In an axial piston pump, a retainer plate that holds nine slippers down tilts by up to 17.5 degrees on this part, which turns with the shaft at 2,200 rpm and passes a spring's 750 N on to it. Take the plane of the piston balls as datum: the retainer's spherical seat, 26.03 mm in radius, is centred there on the shaft axis, and three 4 mm pins push forward from that plane at 23.2 mm radius. The shaft's spline (module 1, 33 teeth, 25 degree pressure angle, 35 mm across) ends 18 mm in front of the plane, and the barrel's neck, 42 mm in diameter, takes up the first 10 mm of it; everything runs in oil, and 1,000 are needed a year.

The retainer needs a ball to tilt on, but the barrel's neck already fills the middle of that ball. So the guide is a hollow cap: a 26 mm radius sphere, cut off at the datum plane and 17 mm in front of it.

A recess of 42.3 mm diameter and 11 mm depth clears the neck by 0.15 mm all round and 1 mm at its end. The last 6 mm carry the spline. That short length is enough, because the guide only has to turn with the shaft and slide along it; it doesn't drive the barrel.

The ring left round the recess, out to 51 mm diameter, is where the three pins press. Each brings 250 N, or 20 MPa over its section.

The ball rubs in its seat whenever the retainer is tilted, so it needs a hard surface. I turn the guide from 16MnCr5, broach the spline, then carburise it and grind the ball.

CAD program (CadQuery, mm):

```python
"""Ball guide."""

from math import acos, cos, degrees, pi, radians, sin, tan
import cadquery as cq

HUB_SPLINE = (33, 1, 25, 31.5, 35.5)  # teeth, module, flank, minor, major
HUB_NECK = 42
GUIDE_R = 26
GUIDE_D = 51
GUIDE_H = 17
GUIDE_RECESS = (HUB_NECK + 0.3, 11)


def polar(r, angle):
    return cq.Vector(r * cos(radians(angle)), r * sin(radians(angle)), 0)


def rod(d, z0, z1):
    return cq.Workplane("XY", origin=(0, 0, z0)).circle(d / 2).extrude(z1 - z0)


def spline_flanks(spline, play=0):
    """Three points on each involute flank, in order round the spline."""
    teeth, module, flank, minor, major = spline
    pitch_d = module * teeth

    def half_angle(d):
        at_d, at_pitch = acos(pitch_d * cos(radians(flank)) / d), radians(flank)
        return degrees((pi * module / 2 + play) / pitch_d + tan(at_pitch) - at_pitch - tan(at_d) + at_d)

    return [[polar(-d / 2, 360 * k / teeth - way * half_angle(d)) for d in (minor, (minor + major) / 2, major)[::way]]
            for k in range(teeth) for way in (1, -1)]


def splined(spline, z0, z1, play=0):
    flanks = spline_flanks(spline, play)
    start = flanks[0][0]
    teeth = cq.Workplane("XY", origin=(0, 0, z0)).moveTo(start.x, start.y)
    for flank, following in zip(flanks, flanks[1:] + flanks[:1]):
        middle = (flank[2] + following[0]).normalized() * flank[2].Length
        teeth = teeth.threePointArc(flank[1], flank[2]).threePointArc(middle, following[0])
    return teeth.close().extrude(z1 - z0)


SPLINE_PLAY = 0.12

result = (
    cq.Workplane("XY")
    .sphere(GUIDE_R)
    .intersect(rod(GUIDE_D, 0, GUIDE_H))
    .cut(rod(GUIDE_RECESS[0], 0, GUIDE_RECESS[1]))
    .cut(splined(HUB_SPLINE, 0, GUIDE_H, SPLINE_PLAY))
)
```
